Fluff would clog the fine filter of our robot vacuum within days, so something has to stop it inside the dust bin while the air goes on.

A plastic grille in the bin's outlet will carry the part on its inner face, the side that the air meets first. That face is flat, 121 x 15.5 mm, with 3 mm corner radii. It has a row of eight windows, each 13.4 x 10.1 mm with 1.2 mm bars between, 115.4 mm long in all and centred. About 3 l/s passes, and when the part is blocked it sees up to 1,600 Pa. Owners wipe or rinse it. One per bin, 60,000 a year.

The windows add up to 1,080 mm², so the air arrives at about 2.8 m/s. A woven mesh keeps much of that area open, far more than holes moulded into the grille would. I choose polyester with 0.3 mm openings: it stops fluff and hair, leaves fine dust to the filter, and can be rinsed.

It is 0.2 mm thick and needs no stiffness of its own. The air presses it against the bars, and a blocked window carries only 1,600 Pa x 135 mm² = 0.2 N.

The outline is 120.4 x 14.9 mm with 3 mm corners. That keeps the cut edge 0.3 mm inside the grille's own edge, so that it doesn't overhang, and leaves a band of about 2.4 mm round the windows for glue. The cut edge still stands 0.2 mm proud of the face, so the glue must reach right out to it, or a wiping cloth will catch and fray it. A steel-rule die cuts it from the roll.

CAD program (CadQuery, mm):

```python
"""Strainer mesh.

The middle of the grille's face is at x = 2, y = 46.25, as x counts from the robot's middle and y from the floor.
The mesh lies on that face at z = 0, and z points into the bin.
"""

import cadquery as cq

OUTLET = (-57, 61, 40, 52.5)
MESH_T = 0.2


def pad(x0, x1, y0, y1, z0, z1, r):
    return (
        cq.Workplane("XY", origin=((x0 + x1) / 2, (y0 + y1) / 2, z0))
        .rect(abs(x1 - x0), abs(y1 - y0))
        .extrude(z1 - z0)
        .edges("|Z")
        .fillet(r)
    )


def grown(port, by, z0, z1, r):
    x0, x1, y0, y1 = port
    return pad(x0 - by, x1 + by, y0 - by, y1 + by, z0, z1, r)


mesh = grown(OUTLET, 1.2, 0, MESH_T, 3)

result = mesh
```
